Hot transformer oil, 105 °C at up to 0.5 bar, would creep up a smooth 42 mm copper stem unless a ring seals it. Two brass parts with 42.2 mm bores enclose the ring. Taking the lower one's top face as datum, its cone opens at 58 mm and runs down 3 mm to the bore. The upper one has a cylindrical pocket, 61 mm across and 6.5 mm deep, then a cone 3 mm further up to its bore. Its lower edge stands 6 mm above the datum in shipping and 2 mm when tightened, with a 20 kN axial force. The ring is pushed on over an M42 thread. Output is 6,000 a year.

The room between the cones is 18.5 mm high at the stem in shipping and 14.5 mm when tight. The cones close in outward, so a ring 18 mm high already bears lightly on both in shipping and is then squeezed by about a fifth.

I make the section half round: the flat side lies along the stem, the round side meets both cones, and they wedge it inward. The bore is 41 mm, so the ring already grips the 42 mm stem before the nut is tight. The outside is 58 mm, free in the 61 mm pocket. Its 18 cm³ slightly overfill the closed room of 17 cm³, so the rubber carries the clamp force and a small bead swells into the gap.

NBR of 80 Shore A suits the oil. It is compression moulded, parted at the equator and the top of the core, so no flash lies on a sealing band. The corners are rounded by 0.5 mm.

The part in OpenSCAD (millimetres):

```openscad
// Seal ring. The origin is on the axis at the ring's mid-height,
// in shipping 6.25 mm above the top face of the lower brass part.

$fn = 180;

EDGE = 0.5;
// half round, as moulded
RING_BORE = 41;
RING_D = 58;
RING_H = 18;
RING_LAND = 2;

bore = RING_BORE / 2;
end = RING_H / 2;

rise = RING_D / 2 - bore - RING_LAND;            // of the arc beyond the lands
round_r = (end * end + rise * rise) / (2 * rise);

module profile() {
    offset(r = EDGE) offset(delta = -EDGE)
        intersection() {
            translate([bore, -end]) square([RING_D / 2, RING_H]);
            translate([RING_D / 2 - round_r, 0]) circle(r = round_r);
        }
}

rotate_extrude() profile();
```
